- First stage of a small robot's wheel gearbox: it sits on the motor's shaft and turns a gear.
- Shaft: 2 mm, knurled, standing 9 mm out of the motor's face. A bearing boss takes up the first 1.6 mm.
- Driven gear: nylon, 20 teeth, module 0.6, 20° pressure angle, 13.2 mm over its tips. Its axis crosses the shaft at right angles, 9.6 mm away and 6.7 mm from the motor's face.
- Reduction: 20:1, right-handed. The gear must not drive the motor backwards.
- Speed: 10,000 rpm under load.
- Load: about 2.5 N along the shaft when the drive's overload clutch slips.
- Greased, in a closed case, in rooms up to 35 °C.
- Two a year.

20:1 on a 20-tooth gear means a single start, with a lead of π × 0.6 = 1.88 mm. The gear's pitch radius is 6 mm, which leaves 3.6 mm for the worm: a 7.2 mm pitch diameter. Its slope is then 1.88/(π × 7.2) = 0.083, so friction above that stops the gear from driving it. Greased plastics may come close, so this needs a trial.

At 10,000 rpm the thread slides at 3.8 m/s. I turn it from acetal, which runs smoothly on nylon; a sintered surface would be too rough. Bore and thread are cut in one chucking, so that the thread runs true to the shaft.

The bore is 1.9 mm, a press fit on the knurl. Root and tip are 5.7 and 8.3 mm, which clear the gear by 0.15 and 0.2 mm. The thread is 0.85 mm thick, 0.09 mm under half the lead, for play. Five turns make it 9.4 mm long.

CAD program (build123d, mm):

```python
"""Worm. One right-handed start along Z, away from the motor; z = 0 is the end next to the motor, 2 mm from its face and 0.4 mm clear of its boss. There the thread's crest lies on +X."""

import math
from build123d import *

PRESSURE_ANGLE = 20
FINE = 0.6  # module of the enclosed gears
WORM_D, WORM_LEAD, WORM_THREAD, WORM_TURNS = 7.2, math.pi * FINE, 0.85, 5
WORM_TIP_D, WORM_ROOT_D = WORM_D + 1.8 * FINE, WORM_D - 2.5 * FINE
WORM_BORE = 1.9  # pressed on the shaft's knurl
ON_FLOOR = (Align.CENTER, Align.CENTER, Align.MIN)

tip, root = WORM_TIP_D / 2, WORM_ROOT_D / 2
slope = math.tan(math.radians(PRESSURE_ANGLE))
half_gap = [(radius, (WORM_LEAD - WORM_THREAD) / 2 + (radius - WORM_D / 2) * slope) for radius in (root, tip + 0.1)]
with BuildPart() as worm:
    with BuildPart(mode=Mode.PRIVATE) as groove:
        with BuildLine():
            turn = Helix(WORM_LEAD, WORM_LEAD, WORM_D / 2)
        with BuildSketch(Plane.XZ):
            Polygon(*[(radius, -half) for radius, half in half_gap], *half_gap[::-1], align=None)
        sweep(path=turn, is_frenet=True)
    Cylinder(tip, WORM_TURNS * WORM_LEAD, rotation=(0, 0, 40), align=ON_FLOOR)
    for k in range(-1, WORM_TURNS + 1):
        with Locations((0, 0, (k - 0.5) * WORM_LEAD)):
            add(groove.part, mode=Mode.SUBTRACT)
    Hole(WORM_BORE / 2)

result = worm.part
```
